- Two brush leads are soldered in a small room at the back of an alternator's brush holder. This part closes the room and keeps the two joints apart; one is live, the other earthed.
- Depths are in mm from the holder's back face.
- Rebate for the part: 6.0 x 20.8 mm, 1.2 mm deep, corner radii 0.6 mm. The room beyond it is 4.6 x 19.4 mm, down to depth 2.9.
- The joints lie 7 mm to each side of the middle, along the long side. The trimmed copper braids end at depth 1.8.
- The holder is PPS with 40% glass. Salt water and carbon dust surround it, at -40 to 100 °C.
- Closed once and not reopened; 200,000 a year.

The cap is a small plate glued into the rebate, moulded in the same glass-filled PPS as the holder so that heat doesn't work the joint. It is 5.7 x 20.5 mm, with 0.15 mm all round for adhesive, and rests on the ledge of 0.7 mm round the room. At 1.2 mm thick it ends flush with the back face and leaves 0.6 mm of air over the braids.

A barrier stands across the middle of its inner face, 1 mm thick and 4.3 mm wide. It reaches to depth 2.75, 0.15 mm short of the floor, so that the plate seats on its ledge and not on the barrier. A loose strand from one braid cannot reach straight across to the other joint.

The gate sits in the middle of the outer face, opposite the barrier. The edges stay clean for the rebate, and the melt runs straight into the barrier. The sides have 1° of draft, narrowing inward like the rebate.

The part in CadQuery (millimetres):

```python
"""Rear cap."""

import cadquery as cq

DRAFT = 1
FIT = 0.15
BOX_BACK = 41
ROOM, CAP, CAP_T, CAP_R, BARRIER_T = (4.6, 19.4), (6, 20.8), 1.2, 0.6, 1
TAB_Y = 37.5
STRIP = 0.6

outline = cq.Sketch().rect(CAP[0] - 2 * FIT, CAP[1] - 2 * FIT).vertices().fillet(CAP_R).reset()
cap = cq.Workplane("XY").placeSketch(outline).extrude(CAP_T, taper=DRAFT)

barrier = (
    cq.Workplane("XY", origin=(0, 0, CAP_T))
    .rect(ROOM[0] - 2 * FIT, BARRIER_T)
    .extrude(BOX_BACK - TAB_Y - STRIP - FIT - CAP_T, taper=DRAFT)
)

result = cap.union(barrier)
```
